A gas cylinder helps a robot's shoulder motor by pulling between the turntable and a crank on the arm. Each end hangs on one of these pins. Measure from the face of the casting that holds the pin.

- Seat: a 50 H7 bore. At one end it goes right through a ductile iron boss 78 mm thick, with open room behind; at the other it is 81 mm deep in cast aluminium, which gets up to 60 °C.
- An M10 set screw enters the bore radially, 45 mm below the face.
- The cylinder's eye has a 50 mm bore, is 40 mm wide and has its middle 25 mm above the face. It swings on the pin and must not slide off or rub on the casting.
- Pull: 22 kN at all times, its direction changing with every robot cycle.
- The eye must come off for a change of cylinder while the pin stays in place.
- Quantity: 600 a year.

The pin overhangs, so it is sized in bending. At the face, 22 kN × 25 mm = 550 N m on 50 mm gives 45 MPa. The set screw's groove, 42 mm across, is weaker: about 510 N m still act there, or 70 MPa. Bar of 42CrMo4, as sold at about 30 HRC, carries that with plenty left for the groove's corners, and needs no hardening afterwards.

The shank is ground to 50.07 mm, h5, so it is 0.03 to 0.07 mm tight. Aluminium grows away from steel by about 0.02 mm at 60 °C and still grips. If it ever let go, the set screw in the 12 mm wide groove would hold the pin.

A 62 mm collar, 4.8 mm high, stops the shank at the face and keeps the eye off the casting. The 49.96 mm journal is 40.4 mm long, which leaves the eye 0.4 mm of play under a washer. An M20 thread in the end takes that washer's bolt.

CAD program (CadQuery, mm):

```python
"""Balancer pin."""

import math
import cadquery as cq

SLIP = 0.04
SHRUNK = 0.07
PITCH = {3: 0.5, 4: 0.7, 5: 0.8, 6: 1, 8: 1.25, 10: 1.5, 12: 1.75, 16: 2, 20: 2.5, 24: 3}
TAP_DRILL = {3: 2.5, 4: 3.3, 5: 4.2, 6: 5, 8: 6.8, 10: 8.5, 12: 10.2, 16: 14, 20: 17.5, 24: 21}
SHANK_D = 50
SHANK_L = 80
BALANCER_Z = -320
BALANCER_EYE = 40
LOCK_GROOVE = (45, 12, 42)
ARM_BACK = -295
STEP_D = 50


def tapped(z, m, depth):
    """A tapped hole down from z, with its drill point."""
    r = TAP_DRILL[m] / 2
    drilled = depth + math.ceil(2 * PITCH[m])
    return (
        cq.Workplane("XZ", origin=(0, 0, z))
        .polyline([(0, 0), (m / 2, 0), (m / 2, -depth), (r, -depth), (r, -drilled), (0, -drilled - 0.6 * r)])
        .close()
        .revolve(360, (0, 0), (0, 1))
    )


COLLAR = ARM_BACK - BALANCER_Z - BALANCER_EYE / 2 - 0.2
PIN_END = COLLAR + BALANCER_EYE + 0.4

shank = cq.Workplane("XY").circle((SHANK_D + SHRUNK) / 2).extrude(-SHANK_L).faces("<Z").edges().chamfer(1)
collar = cq.Workplane("XY").circle(31).extrude(COLLAR).edges("%CIRCLE").chamfer(0.5)
journal = (
    cq.Workplane("XY", origin=(0, 0, COLLAR))
    .circle((STEP_D - SLIP) / 2)
    .extrude(PIN_END - COLLAR)
    .faces(">Z")
    .edges()
    .chamfer(1)
)
groove = (
    cq.Workplane("XY", origin=(0, 0, -LOCK_GROOVE[0] - LOCK_GROOVE[1] / 2))
    .circle(STEP_D)
    .circle(LOCK_GROOVE[2] / 2)
    .extrude(LOCK_GROOVE[1])
)

pin = shank.union(collar).union(journal).cut(tapped(PIN_END, 20, 30)).cut(groove)

result = pin
```
